Each plug of our network cable needs a printed identity that lasts as long as the cable. It goes on a flat, nickel-plated metal face, in a recess 14.4 mm wide, 31.5 mm long and 0.15 mm deep, with corner radii of 0.8 mm. That face slides into a metal port with only 0.3 mm of total play, so nothing may stand above the recess or lift at a corner. Expect 0 to 70 °C, dry, with occasional handling. Quantity: 200,000 a year.

The port would scrape off anything proud of the face, so thickness comes first. Polyester film 0.1 mm thick lies 0.05 below the surface. It withstands 70 °C and handling better than paper, and is self-adhesive.

At 14.0 wide it has 0.2 on each side for placing by hand. Its length is 26.2, which leaves 5.3 of the recess free.

The corners are rounded to 0.5. A square corner set 0.2 from both edges would lie 0.6 x √2 = 0.85 from the centre of the recess's 0.8 radius. It would ride up on the metal and start to peel. The outline is cut from printed roll on a steel-rule die, which is cheap and makes round corners easily.

The part in FreeCAD (millimetres):

```python
"""Label."""

import FreeCAD as App
import Part
from FreeCAD import Vector

LABEL_W = 14.0
LABEL_L = 26.2
LABEL_T = 0.1
LABEL_R = 0.5

label = Part.makeBox(
    LABEL_W, LABEL_L, LABEL_T, Vector(-LABEL_W / 2, -LABEL_L / 2, 0)
)
upright = [
    e
    for e in label.Edges
    if abs(e.Vertexes[0].Z - e.Vertexes[-1].Z) > LABEL_T / 2
]
result = label.makeFillet(LABEL_R, upright)

Part.show(result)
```
